The top slot of a linear axis, 24 mm wide, has to stay closed against falling swarf while a carriage travels 300 mm along it. Two magnetic tapes, 2.5 wide and 14.4 either side of the middle, hold the closure down. Guides in the carriage lift it 4.5 mm and lay it down again, bending it to a 35 mm radius, between bars 33 apart. With x = 0 at the motor-end clamp, M3 screws 16 apart hold it there and at x = 471; both clamps are 10 long. The motor-end clamp's seat stands 0.3 above the face that the closure runs on, and ends at x = 5.5. Slack must be taken up at the far end. It has to last 5,000 km, some 17 million passes, in dry air. We fit 500 a year.

Fatigue sets the thickness. Bent to 35 mm, a steel strip 0.1 thick sees 193,000 x 0.1 / 70 = 276 MPa on every pass; at 0.2 it would see twice that. Hard-rolled 301 is springy, rust-resistant and magnetic enough for the tapes. It is cut from coil, and its edges are brushed round and polished, since cracks start there.

At 32 wide it overlaps the slot by 4 on each side, covers both tapes and keeps 0.5 from each bar. It is flat when free; the guides spring the wave into it.

The motor end has round 3.4 mm holes. The far end has slots with 1.5 mm of take-up, and stops 1 mm short of the clamp's edge so that it stays covered wherever it is set.

The model, in build123d:

```python
"""Dust strip. Flat when free; drawn with the wave that the carriage's guides spring into it.

The solid's x = 0 is the middle of the carriage, 232 from the motor-end clamp's screws; z = 0 is the face that the strip runs on.
CARRIAGE_X and CLAMP_X count from the motor's face, 16 before those screws.
"""

import math
from build123d import *

BODY_L = 492
PLATE_T = 10  # motor plate and end plate
CARRIAGE_X = 248
CLEARANCE = {2: 2.4, 3: 3.4, 4: 4.5}
STRIP_W = 32
STRIP_T = 0.1  # 276 MPa on the guides' radius, half of what its rounded and polished edges endure
STRIP_LIFT, STRIP_R, STRIP_SLOPE = 4.5, 35, 19  # its wave inside the carriage
STRIP_TAKE_UP = 1.5  # slots at the far end
STRIP_END_IN = 1  # its far end lies under the clamp over the whole take-up
LAND_L, LAND_H, LAND_SLOPE = 11.5, 0.3, 2  # on the housing: it holds the near clamp clear of the side covers
CLAMP_L = 10
CLAMP_SCREW_SPAN = 16
CLAMP_X = (PLATE_T + 6, BODY_L - PLATE_T / 2)
NECK_L = 34
STRIP_ENDS = (CLAMP_X[0] - CLAMP_L / 2 - CARRIAGE_X, CLAMP_X[1] + CLAMP_L / 2 - STRIP_END_IN - CARRIAGE_X)


def descent(start, lift, slope, up):
    """The strip comes down by lift: where its crest bend and its foot bend begin and end (x, z), at a height above its underside."""
    sin, cos = math.sin(math.radians(slope)), math.cos(math.radians(slope))
    both, crest, foot = 2 * STRIP_R + STRIP_T, STRIP_R + up, STRIP_R + STRIP_T - up
    end = start + both * sin + (lift - both * (1 - cos)) * cos / sin
    return [(start, lift + up), (start + crest * sin, lift - STRIP_R + crest * cos), (end - foot * sin, STRIP_R + STRIP_T - foot * cos), (end, up)]


def wave(up):
    """Its descent from the middle of the carriage."""
    return descent(NECK_L / 2, STRIP_LIFT, STRIP_SLOPE, up)


def land_step(up):
    """Its descent from the near clamp's land."""
    return descent(PLATE_T + LAND_L - CARRIAGE_X, LAND_H, LAND_SLOPE, up)


near, far = STRIP_ENDS
with BuildPart() as strip:
    with BuildSketch(Plane.XZ):
        with BuildLine():
            for up in (0, STRIP_T):
                step, rise, fall = land_step(up), [(-x, z) for x, z in wave(up)], wave(up)
                for way, (a, b, c, d) in ((1, step), (-1, rise), (1, fall)):
                    RadiusArc(a, b, way * (STRIP_R + up))
                    Line(b, c)
                    RadiusArc(c, d, -way * (STRIP_R + STRIP_T - up))
                for a, b in (((near, LAND_H + up), step[0]), (step[-1], rise[-1]), (rise[0], fall[0]), (fall[-1], (far, up))):
                    Line(a, b)
            Line((near, LAND_H), (near, LAND_H + STRIP_T))
            Line((far, 0), (far, STRIP_T))
        make_face()
    extrude(amount=STRIP_W / 2, both=True)
    with BuildSketch():
        with Locations(*[(CLAMP_X[0] - CARRIAGE_X, side * CLAMP_SCREW_SPAN / 2) for side in (-1, 1)]):
            Circle(CLEARANCE[3] / 2)
        with Locations(*[(CLAMP_X[1] - CARRIAGE_X, side * CLAMP_SCREW_SPAN / 2) for side in (-1, 1)]):
            SlotCenterToCenter(STRIP_TAKE_UP, CLEARANCE[3])
    extrude(amount=STRIP_LIFT, both=True, mode=Mode.SUBTRACT)

result = strip.part
```
